- A drone's landing leg bolts up against its lower deck. Two of these pieces stand above each leg, between the decks, and share its moment with the upper deck.
- Datum: upper face of the lower deck, midway between the piece's two screw holes.
- The decks' facing sides are 28 mm apart. Both have 2.8 mm holes at x = ±8, y = 0.
- M2.5 screws enter from above and below, each reaching 4 mm past the deck's face.
- Worst landing, for one piece: 2.3 N m at the lower deck, in the plane of the holes, together with 240 N of push or 190 N of pull along z.
- Outdoors, dry, 0 to 45 °C, with rotor vibration.
- 8,000 a year.

The screws see more than the body does. The moment pulls one of them with 2,300 / 16 = 144 N, and half of the 190 N of pull adds 95 N, about 240 N in all. Threads cut in plastic would wear at repairs, so each end of each post takes a brass M2.5 insert, set hot. Its pull-out still needs a test.

At 8,000 a year the body is injection moulded in PA6-GF30. Two posts, 7.6 mm across at the foot, surround the inserts with about 2 mm of wall there and 1.7 mm at the top. A web, 2.6 mm thick at its foot, joins them so that they bend as one piece.

The part is drawn along the posts, with 0.6° of draft. The posts are hollow from end to end, which keeps the walls even and lets core pins from both sides meet inside. The insert holes are 6.2 mm deep for 5 mm inserts, which leaves room for displaced plastic.

CAD program (FreeCAD, mm):

```python
"""Gear brace. Two hollow posts and a web between the plates: the leg's moment goes into both as a push and a pull."""

import math

import FreeCAD as App
import Part
from FreeCAD import Vector

DRAFT = 1  # degrees; the walls here take 0.6 of it
BAY_H = 28  # between the plates
INSERT_D = 3.5
INSERT_HOLE_L = 6.2
MOUNT_BOLT_XS = (-4, 12)
BRACE_D, BRACE_WEB = 7.6, 2.6  # two braces tie each mount to the top plate


def core_pin(d, depth):
    """A moulded hole of that mean diameter, down from z = 0, with its draft."""
    lean = depth * math.tan(math.radians(0.6 * DRAFT)) / 2
    return Part.makeCone(d / 2 - lean, d / 2 + lean, depth, Vector(0, 0, -depth))


BRACE_HOLES = [Vector(x - sum(MOUNT_BOLT_XS) / 2, 0, 0) for x in MOUNT_BOLT_XS]

lean = BAY_H * math.tan(math.radians(0.6 * DRAFT))

# The web's section, drawn out from one post's axis to the other's
x0 = BRACE_HOLES[0].x
section = Part.makePolygon([
    Vector(x0, -BRACE_WEB / 2, 0),
    Vector(x0, BRACE_WEB / 2, 0),
    Vector(x0, BRACE_WEB / 2 - lean, BAY_H),
    Vector(x0, -BRACE_WEB / 2 + lean, BAY_H),
    Vector(x0, -BRACE_WEB / 2, 0),
])
web = Part.Face(section).extrude(BRACE_HOLES[1] - BRACE_HOLES[0])

posts = [Part.makeCone(BRACE_D / 2, BRACE_D / 2 - lean, BAY_H, at) for at in BRACE_HOLES]
brace = web.multiFuse(posts).removeSplitter()

top_pin = core_pin(INSERT_D, INSERT_HOLE_L)
bottom_pin = top_pin.rotated(Vector(0, 0, 0), Vector(1, 0, 0), 180)
for at in BRACE_HOLES:
    brace = brace.cut(Part.makeCone(1.6, 1.35, BAY_H, at))
    brace = brace.cut(top_pin.translated(at + Vector(0, 0, BAY_H)))
    brace = brace.cut(bottom_pin.translated(at))

result = brace.removeSplitter()
Part.show(result)
```
